- The middle one of three nested shafts in a robot forearm; it drives the wrist's bend axis.
- Datum: rear face of its belt pulley, z forward.
- Pulley: 20 mm bore, z 0 to 28. Mitre gear: 20 mm bore, back face at z 629, cone apex at 669. Both have 4 mm keyways.
- The outer shaft carries it in 20 mm needle bearings without inner rings, at z 29 to 45 and 500 to 516; between them its bore is 23.75 mm.
- A lip seal runs on it at z 526 to 531, and a 20 mm ball bearing sits at 532 to 544.
- A 12 mm shaft turns inside it, in needle cups 16 mm across and 14 mm long at both ends.
- Torque 8.4 N·m at peak, about 3,300 rpm.
- It goes in from the rear, before the rear needle bearing.
- 100 a year.

Needles and seal run straight on this shaft, so its journals must be hard and round. I turn it from C45 tube with grinding stock, induction harden the tracks and grind them to 20.01 mm.

Between the journals it stays 22.2 mm in diameter, which leaves 0.76 mm to the outer shaft all round. The bore is 14.2 mm, opened to 15.98 mm for 14 mm at each end as a press seat for the needle cups.

The length is 667 mm, ending just short of the gear's apex. Strength is no issue: 8.4 N·m gives about 7 MPa in the plain 20 mm section and about 20 MPa in the thin wall under a keyseat. It winds up by about 0.2°, which the reducer downstream divides.

The keyseats are the tight spot. They go only 2 mm deep, because even that leaves 0.9 mm of wall above the bore. The standard 2.5 mm for a 4 mm key would leave only 0.4 mm, so both hubs need keyways to match.

The model, in build123d:

```python
"""A5 shaft. Here z runs forward from the elbow's axis: the pulley's rear face, the brief's datum, lies at z = -149."""

import math
from collections import namedtuple
from build123d import *

FOREARM = 820
ARM_REAR = -180
FORK_REAR = -425
ROLL_FLANGE_T = 18
PULLEY_L = 28
PITCH_CENTRES = 300
Mitre = namedtuple("Mitre", "teeth back hub")  # back: the mounting distance, from the cone's apex
PITCH_MITRE = Mitre(25, 40, 38)
KEY, KEY_L = 4, 12  # in the tubes too, whose walls take no deeper seat: their hubs are ordered with this keyway
X = Vector(1, 0, 0)
CUT = Mode.SUBTRACT


def broken(profile, edge):
    """The profile with a chamfer on each square outside corner."""
    points = [Vector(p) for p in profile]
    sense = sum(a.cross(b).Z for a, b in zip(points, points[1:] + points[:1]))
    out = []
    for a, b, c in zip(points[-1:] + points, points, points[1:] + points[:1]):
        into, away = (b - a).normalized(), (c - b).normalized()
        size = min(edge, (b - a).length / 3, (c - b).length / 3)
        square = b.X > 0 and size > 0.15 and abs(into.dot(away)) < 0.1 and into.cross(away).Z * sense > 0
        out += [b - into * size, b + away * size] if square else [b]
    return [(p.X, p.Y) for p in out]


def turned(profile, plane=Plane.XY, mode=Mode.ADD, edge=0.0):
    """Revolves a (radius, height) profile about the plane's normal."""
    with BuildSketch(Plane(plane.origin, x_dir=plane.x_dir, z_dir=-plane.y_dir)) as half:
        Polygon(*broken(profile, edge), align=None)
    revolve(half.sketch, Axis(plane.origin, plane.z_dir), mode=mode)


def stepped(start, *steps, bore=0):
    """The profile of a shaft or stepped bore: from start, (diameter, to) in turn; bore is a diameter, or steps of its own."""
    def run(rows):
        return [p for (d, to), since in zip(rows, [start, *(to for _, to in rows)]) for p in ((d / 2, since), (d / 2, to))]
    return run(steps) + run(bore if isinstance(bore, list) else [(bore, steps[-1][1])])[::-1]


def outline(circles, grow=0.0):
    """The face within a band laid anticlockwise round (u, v, radius) circles; a negative radius is a hollow curve."""
    rings = [(Vector(u, v), r + grow) for u, v, r in circles]
    normals = []
    for (a, ra), (b, rb) in zip(rings, rings[1:] + rings[:1]):
        normals.append(math.atan2((b - a).Y, (b - a).X) - math.acos((ra - rb) / (b - a).length))
    edges = []
    for k, (centre, r) in enumerate(rings):
        sweep = (normals[k] - normals[k - 1]) % math.tau - math.tau * (r < 0)
        ways = [Vector(math.cos(t), math.sin(t)) for t in (normals[k - 1], normals[k - 1] + sweep / 2, normals[k])]
        following, r_next = rings[(k + 1) % len(rings)]
        edges += [Edge.make_three_point_arc(*(centre + w * r for w in ways)), Edge.make_line(centre + ways[2] * r, following + ways[2] * r_next)]
    return Face(Wire(edges))


TIGHT = 0.01


def keyseat(d, z, width=KEY, length=KEY_L):
    return Plane.YZ.offset(d / 2 - width / 2) * outline([(0, z - (length - width) / 2, width / 2), (0, z + (length - width) / 2, width / 2)])


def keyed_shaft(profile, seats):
    with BuildPart() as shaft:
        turned(profile, edge=0.4)
        for seat in seats:
            extrude(keyseat(*seat), 10, dir=X, mode=CUT)
    return shaft.part


PULLEY_X = {axis: ARM_REAR + 2 + (PULLEY_L + 1) * (6 - axis) for axis in (4, 5, 6)}
ROLL_FACE = FOREARM + FORK_REAR - ROLL_FLANGE_T
PITCH_GEAR_BACK = FOREARM - PITCH_CENTRES - PITCH_MITRE.back
ROLL_END = ROLL_FACE - 10
PITCH_END = FOREARM - PITCH_CENTRES - 2
PITCH_KEYS = [(20, PULLEY_X[5] + 22), (20, PITCH_GEAR_BACK + 8)]
PITCH_TUBE = (22.225, 14.225)
CUP_L = 16
STEADY_SEAT = 15.98
STEADY_L = 14
STEADY_SEATS = [(PULLEY_X[5], PULLEY_X[5] + STEADY_L), (PITCH_END - STEADY_L, PITCH_END)]
JOURNAL_D, JOURNALS = 20 + TIGHT, [(PULLEY_X[5], PULLEY_X[4] + CUP_L + 2), (ROLL_END - CUP_L - 2, PITCH_END)]  # hardened and ground: needles and seal run on them
journal = JOURNAL_D
seat = STEADY_SEAT

rear, front = JOURNALS
inside = [(seat, STEADY_SEATS[0][1]), (PITCH_TUBE[1], STEADY_SEATS[1][0]), (seat, PITCH_END)] if seat else PITCH_TUBE[1]

result = keyed_shaft(stepped(rear[0], (journal, rear[1]), (PITCH_TUBE[0], front[0]), (journal, front[1]), bore=inside), PITCH_KEYS)
```
